Each drive wheel of a small indoor robot needs a shaft that takes torque from a gear motor, 1.5 N m rated and 2.1 peak, while two ball bearings carry the wheel's load. Distances run outward from the gearhead's face: the motor shaft is 8 mm thick and 20 long, with a flat 3 mm from its axis over the last 15; four screw heads round it leave a 22.5 mm circle free up to 6; a 6 mm access hole in the housing lies at 15.5; a circlip at 22.8 to 24 leaves 18 mm free; the bearings (10 × 26 × 8, inner ring 15.1 across) sit at 24 to 32 and 36 to 44, with a 4 mm spacer on the shaft between their inner rings; and an aluminium wheel hub with a 10 mm bore and a 3 mm keyway fills 44 to 60 and must be clamped against the inner ring. Make 200 a year for dry indoor use.

One turned piece can be coupling, journal and hub seat at once, which keeps the motor shaft and the wheel in line. I choose 303 stainless: it turns easily and needs no plating on the bearing fit.

The inner end is a 20 mm sleeve from 5 to 22, bored 8.02, so it grips 15 mm of the motor shaft and still clears the screw heads by over a millimetre. An M5 set screw at 15.5 bears on the flat, under the access hole. A 13 mm shoulder then passes inside the circlip and stops on the first inner ring.

The journal is 10.01 mm, a light press in the bearings. At peak torque the 3 mm key sees 2.1 N m / 5 mm = 420 N. The journal ends at 59.5, half a millimetre inside the hub, so that a washer and an M4 screw in the axle's end clamp the hub and not the axle.

The part in FreeCAD (millimetres):

```python
"""Axle."""

import math
import FreeCAD as App
import Part
from FreeCAD import Vector

EDGE = 0.5
MOTOR_SHAFT = 8
WHEEL_BEARING = (10, 26, 8)
BEARINGS_Z = (24, 36)
COUPLING_D, COUPLING_Z, SET_SCREW, SET_SCREW_Z, AXLE_END = 20, (5, 22), (5, 6), 15.5, 59.5
KEY = (10, 3, 3)
KEY_Z = 52
KEY_DEPTH = 1.8
X = Vector(1, 0, 0)
Z = Vector(0, 0, 1)


def tan(degrees):
    return math.tan(math.radians(degrees))


def turned(profile):
    """A round piece, from the (diameter, z) corners of its half section."""
    points = [Vector(d / 2, 0, z) for d, z in profile]
    half = Part.Face(Part.makePolygon(points + points[:1]))
    return half.revolve(Vector(0, 0, 0), Z, 360)


def slot(origin, length, width):
    """A slot face across X at the origin, with its overall length along Z."""
    r, c = width / 2, (length - width) / 2
    a, b = origin + Vector(0, -r, -c), origin + Vector(0, -r, c)
    d, e = origin + Vector(0, r, c), origin + Vector(0, r, -c)
    top, bottom = origin + Vector(0, 0, c + r), origin - Vector(0, 0, c + r)
    return Part.Face(Part.Wire([
        Part.LineSegment(a, b).toShape(),
        Part.Arc(b, top, d).toShape(),
        Part.LineSegment(d, e).toShape(),
        Part.Arc(e, bottom, a).toShape(),
    ]))


def tapped(size, depth, drilled, centre):
    """The room of a blind tapped hole below z = 0, to be subtracted."""
    core = size - {3: 0.5, 4: 0.7, 5: 0.8}[size]
    return turned([(0, 0), (0, -drilled - core / 2 * tan(31)), (core, -drilled), (core, -depth), (size, -depth),
                   (size, -centre), (size + 2 * centre, 0)])


AXLE_D, AXLE_THREAD = WHEEL_BEARING[0] + 0.01, (10, 13)  # m5 in the bearings
COUPLING_BORE, SHOULDER_D, CENTRE = MOTOR_SHAFT + 0.02, 13, 0.3
KEY_PLACE = Vector(WHEEL_BEARING[0] / 2 - KEY_DEPTH, 0, KEY_Z)

near, far = COUPLING_Z
axle = turned([(COUPLING_BORE, near + EDGE), (COUPLING_BORE + 2 * EDGE, near), (COUPLING_D - 2 * EDGE, near), (COUPLING_D, near + EDGE),
               (COUPLING_D, far), (SHOULDER_D, far), (SHOULDER_D, BEARINGS_Z[0]), (AXLE_D, BEARINGS_Z[0]),
               (AXLE_D, AXLE_END - EDGE), (AXLE_D - 2 * EDGE, AXLE_END), (0, AXLE_END),
               (0, far + COUPLING_BORE / 2 * tan(31)), (COUPLING_BORE, far)])
axle = axle.cut(tapped(4, *AXLE_THREAD, CENTRE).translated(Vector(0, 0, AXLE_END)))
axle = axle.cut(Part.makeCylinder(SET_SCREW[0] / 2, COUPLING_D, Vector(0, 0, SET_SCREW_Z), X))
axle = axle.cut(slot(KEY_PLACE, *KEY[:2]).extrude(X * KEY[2]))

result = axle
Part.show(result)
```
